- Task: close the rear of a servo motor over its encoder, and carry the feedback connector on top.
- Datum: shaft axis and the joint face on the rear shield; lengths run rearward.
- Shield: spigot Ø65.96, 5 long, with an O-ring; M4 threads on a 78 circle at 45°; 3 mm dowel 37 above the axis, standing out 4.
- Encoder: Ø48, ends at 28.3. Its wires lie round it out to radius 27.5. Its spring plate has two ears, level with the axis at each side, that reach radius 31.6; their screw heads reach 30.3 and end at 7.7.
- Connector: centred at 19, plate 31 square, M3 screws 25 apart, back Ø20. Its wired plug, 17 x 7, must pass down through the seat.
- Room: 55 long, within 110 square.
- The cover must fit only one way up.
- Coolant and swarf outside; IP65.
- 20,000 a year.

I die-cast it in A380: a cup with a connector boss in one piece, with one slide for the boss's bore.

- **Cup:** Ø70.5 and 38 long with 3 mm walls. That leaves 6.7 mm behind the encoder.
- **Screws:** Ø13 channels sink the M4 heads into the sides. They reach in to radius 32.5, inside the 33 mm radius of the spigot's seat, so the rim must part them: it is 9 mm thick, the seat 5.5 deep, and 3.5 mm remains. Inside, the channels' walls stay outside the wires.
- **Boss:** 33 wide, its top 52 above the axis, with a 25 mm bore that passes the plug. Two pockets beside the dowel core out its thick foot.
- **Dowel:** its single hole under the rim keeps a turned cover from seating.
- **Fins:** five a side, 2.7 mm thick at the rim and 1.7 at the rear end by their draft, and 2 to 5 mm proud of the round cup.

The model, in CadQuery:

```python
"""Encoder cover. z = 0 is the joint face, rearward is -z and y is up.
HOUSING_END, SHIELD_END and FEEDBACK_AT count from the motor's mounting face, 99 mm ahead of the joint face."""

import math
import cadquery as cq

FRAME = 110
STOCK = 0.5  # left on cast faces for machining
DRAFT, CORE_DRAFT = 1, 2.5  # degrees: cup and boss outside; rim and seat. The cup's inside and the boss's bore have 1.5
DRILL_POINT = 140
FLANGE_T = 12
DOWEL_L = 8
DOWEL_HOLE = 3.1
HOUSING_L = 80
HOUSING_END = -FLANGE_T - HOUSING_L
SHIELD_T = 7
SHIELD_END = HOUSING_END - SHIELD_T
COVER_SEAT = 66
COVER_SPIGOT_L = 5
COVER_L, COVER_D, COVER_WALL = 38, 70.5, 3
COVER_RIM_D, COVER_RIM_T, EAR_W = 76, 9, 11  # a full wall stays between the spigot's seat and the screw channels
COVER_PCD, CHANNEL_D = 78, 13
COVER_FINS, COVER_FIN_PITCH, COVER_FIN_T, OVER_FINS = 5, 7, 3, 74.5
BOSS_W, BOSS_L, BOSS_TOP, BOSS_BORE = 33, 35.5, 52, 25
COVER_DOWEL_AT = (0, 37)  # under the rim, so that a turned cover can't seat
BOSS_CORING_AT, BOSS_CORING = (8.5, 42.5), (10, 13, 3.5)
FEEDBACK_AT = -118
M4_HOLE = 4.5
PLATE_SCREWS = 25
PLATE_THREAD = 7.5
ENCODER_D = 48
PITCHES = {3: 0.5, 4: 0.7, 5: 0.8, 6: 1}


def turned(x, y, degrees):
    a = math.radians(degrees)
    return x * math.cos(a) - y * math.sin(a), x * math.sin(a) + y * math.cos(a)


def pattern(x, y, count=4, start=0):
    return [turned(x, y, start + 360 * k / count) for k in range(count)]


def lean(height, degrees=CORE_DRAFT):
    return abs(height) * math.tan(math.radians(degrees))


COVER_SCREWS = pattern(COVER_PCD / 2, 0, start=45)
RECEPTACLE_SCREWS = pattern(PLATE_SCREWS / 2, PLATE_SCREWS / 2)


def revolved(corners):
    """A round body from its half section, as corners (radius, z)."""
    return cq.Workplane("XZ").polyline(corners).close().revolve(360, (0, 0, 0), (0, 1, 0))


def drafted(section, top, bottom, degrees):
    """A body with the given section at the top, narrowing by its draft towards the bottom."""
    wire = section.reset().faces().val().outerWire()
    narrowed = wire.offset2D(-lean(top - bottom, degrees), "intersection")[0]
    ends = [wire.moved(cq.Location((0, 0, top))), narrowed.moved(cq.Location((0, 0, bottom)))]
    return cq.Workplane(obj=cq.Solid.makeLoft(ends))


def at_radius(r):
    return lambda v: abs(math.hypot(v.X, v.Y) - r) < 0.01


def point(d):
    return lean(d / 2, 90 - DRILL_POINT / 2)


def drilled(d, depth):
    """A blind hole from z = 0 down."""
    return revolved([(0, 1), (d / 2, 1), (d / 2, -depth), (0, -depth - point(d))])


def tapped(d, depth):
    """A blind thread from z = 0 down, drilled three pitches deeper."""
    core, end = d - PITCHES[d], depth + 3 * PITCHES[d]
    return revolved([(0, 1), (d / 2, 1), (d / 2, -depth), (core / 2, -depth), (core / 2, -end), (0, -end - point(core))])


BOSS_FACE = cq.Plane(origin=(0, BOSS_TOP, FEEDBACK_AT - SHIELD_END), xDir=(1, 0, 0), normal=(0, 1, 0))


def cover_room():
    """The inside of the cover, as its core leaves it."""
    seat = COVER_SEAT / 2 - 0.3
    # drawn with the screws on the axes, then turned to their place
    section = (
        cq.Sketch()
        .circle(COVER_D / 2 - COVER_WALL)
        .parray(COVER_PCD / 2, 0, 360, 4)
        .circle(CHANNEL_D / 2 + COVER_WALL, mode="s")
        .reset()
        .vertices()
        .fillet(4)
    )
    room = (
        drafted(section, -COVER_SPIGOT_L, COVER_WALL - COVER_L, 1.5)
        .edges("<Z")
        .fillet(1.5)
        .rotate((0, 0, 0), (0, 0, 1), 45)
        .union(revolved([(0, STOCK), (seat, STOCK), (seat - lean(COVER_SPIGOT_L + STOCK), -COVER_SPIGOT_L), (0, -COVER_SPIGOT_L)]))
    )
    # coring in the boss, each side of the dowel
    pocket = cq.Sketch().rect(*BOSS_CORING[:2]).vertices().fillet(2)
    coring = drafted(pocket, STOCK, -BOSS_CORING[2], 2 * CORE_DRAFT)
    for side in (-1, 1):
        room = room.union(coring.translate((side * BOSS_CORING_AT[0], BOSS_CORING_AT[1], 0)))
    return room


def boss_bore(out=2):
    deep = BOSS_TOP - ENCODER_D / 2
    return revolved([(0, out), (BOSS_BORE / 2 + lean(out, 1.5), out), (BOSS_BORE / 2 - lean(deep, 1.5), -deep), (0, -deep)])


def rim_section():
    """The round rim with an ear at each screw, blended by 1 mm fillets."""
    r, ear, w, blend = COVER_RIM_D / 2, COVER_PCD / 2, EAR_W / 2, 1
    x = math.sqrt((r + blend) ** 2 - (w + blend) ** 2)  # the fillets' centres, along the ear
    on_rim = r / (r + blend)
    outline = cq.Workplane("XY").moveTo(*turned(x, -w, 45))
    for angle in (45, 135, 225, 315):
        outline = (
            outline.lineTo(*turned(ear, -w, angle))
            .threePointArc(turned(ear + w, 0, angle), turned(ear, w, angle))
            .lineTo(*turned(x, w, angle))
            .tangentArcPoint(turned(x * on_rim, (w + blend) * on_rim, angle), relative=False)
            .threePointArc(turned(r, 0, angle + 45), turned(x * on_rim, -(w + blend) * on_rim, angle + 90))
            .tangentArcPoint(turned(x, -w, angle + 90), relative=False)
        )
    return cq.Sketch().face(outline.close().val())


def cover_casting():
    """z = 0 is the joint face on the rear shield."""
    tall = BOSS_TOP + 0.3 + lean(BOSS_L, DRAFT)
    boss = cq.Sketch().rect(BOSS_W, tall).vertices().fillet(1)
    cup = (
        cq.Sketch()
        .circle(COVER_D / 2)
        .rarray(1, COVER_FIN_PITCH, 1, COVER_FINS)
        .rect(OVER_FINS, COVER_FIN_T)
        .reset()
        .clean()
        .vertices("<X or >X")
        .fillet(1.2)
        .reset()
        .vertices()
        .filter(at_radius(COVER_D / 2))
        .fillet(0.6)
    )
    channel = cq.Solid.makeCone(
        CHANNEL_D / 2,
        CHANNEL_D / 2 + lean(COVER_L, DRAFT),
        COVER_L,
        cq.Vector(0, 0, -COVER_RIM_T),
        cq.Vector(0, 0, -1),
    )
    return (
        drafted(boss, STOCK, -BOSS_L, DRAFT)
        .translate((0, tall / 2, 0))
        .union(drafted(cup, STOCK, -COVER_L, DRAFT))
        .cut(cq.Workplane("XY").pushPoints(COVER_SCREWS).eachpoint(lambda loc: channel.moved(loc), True))
        .union(drafted(rim_section(), STOCK, -COVER_RIM_T, CORE_DRAFT))
        .cut(cover_room())
        .cut(boss_bore().val().moved(BOSS_FACE.location))
    )


seat, deep = COVER_SEAT / 2, COVER_SPIGOT_L + STOCK
thread = tapped(3, PLATE_THREAD).val()
cover = (
    cover_casting()
    .cut(revolved([(FRAME, 0), (seat + 0.4, 0), (seat, -1), (seat, -deep), (0, -deep), (0, 2), (FRAME, 2)]))
    .cut(cq.Workplane(BOSS_FACE).box(FRAME, FRAME, 2, centered=(True, True, False)))
    .cut(cq.Workplane(BOSS_FACE).pushPoints(RECEPTACLE_SCREWS).eachpoint(lambda loc: thread.moved(loc), True))
    .cut(cq.Workplane("XY").pushPoints(COVER_SCREWS).circle(M4_HOLE / 2).extrude(-COVER_RIM_T))
    .cut(drilled(DOWEL_HOLE, DOWEL_L / 2 + 0.5).translate((*COVER_DOWEL_AT, 0)))
)

result = cover
```
